A vacuum interrupter's wall is made of two alumina tubes. Between them sits a ring that seals the joint and carries a steel vapour shield inside the bottle.

- Tubes: 88 mm outside, 76 mm bore. The ring is brazed to both of their flat ends and sets them 1 mm apart.
- Shield: a 1 mm thick shell, 70 mm outside, about 0.15 kg. It passes through the ring.
- The shield has a bead of Ø73, which starts 5.7 mm above the lower tube's face. It must hang by this bead until the braze has set, and then be brazed to the ring.
- Tubes and ring are stacked in a jig that centres them from outside.
- Everything is brazed in one run of a vacuum furnace. As it cools, the joint must not crack the ceramic.
- The joint must hold a vacuum for life, through 10,000 jolting operations.
- 1,800 rings a year.

Metal shrinks more than alumina as the furnace cools, and a stiff ring would pull on the ceramic until it cracked. Soft copper yields instead. It is oxygen-free, because it is brazed and stays in vacuum.

The ring is 1 mm thick and Ø88 outside, flush with the tubes, so the same jig centres all three. It covers the tubes' whole end faces, 6 mm wide.

A flat ring would hold the shield only by its 1 mm edge. So the hole is flanged into a collar that rises to 5.5 mm above the ring's lower face. The shield's bead rests on the collar's end during brazing, and the collar then gives a long joint. Its bore is 70.1 mm, which leaves a thin gap round the Ø70 shield for the braze to fill. Outside it measures 72.1 mm, about 2 mm clear of the ceramic.

The blank is laser-cut and the collar is drawn up in the press. Tumbling removes burrs, which would disturb the field in the vacuum.

The model, in CadQuery:

```python
"""Shield ring. Soft copper, which yields between the two ceramics as they cool; its collar holds the arc shield."""

import cadquery as cq

BRAZE_PLAY = 0.1
ENVELOPE_D = 88
SHIELD_D = 70
SHIELD_T = 1
SHIELD_COLLAR = 5.5

bore_r = (SHIELD_D + BRAZE_PLAY) / 2
rim_r = ENVELOPE_D / 2
bend_r = 2 * SHIELD_T  # outer face of the bend; the inner face has radius SHIELD_T

result = (
    cq.Workplane("XZ")
    .moveTo(bore_r, SHIELD_COLLAR)
    .lineTo(bore_r, bend_r)
    .tangentArcPoint((bore_r + bend_r, 0), relative=False)
    .lineTo(rim_r, 0)
    .lineTo(rim_r, SHIELD_T)
    .lineTo(bore_r + bend_r, SHIELD_T)
    .tangentArcPoint((bore_r + SHIELD_T, bend_r), relative=False)
    .lineTo(bore_r + SHIELD_T, SHIELD_COLLAR)
    .close()
    .revolve(360, (0, 0, 0), (0, 1, 0))
)
```
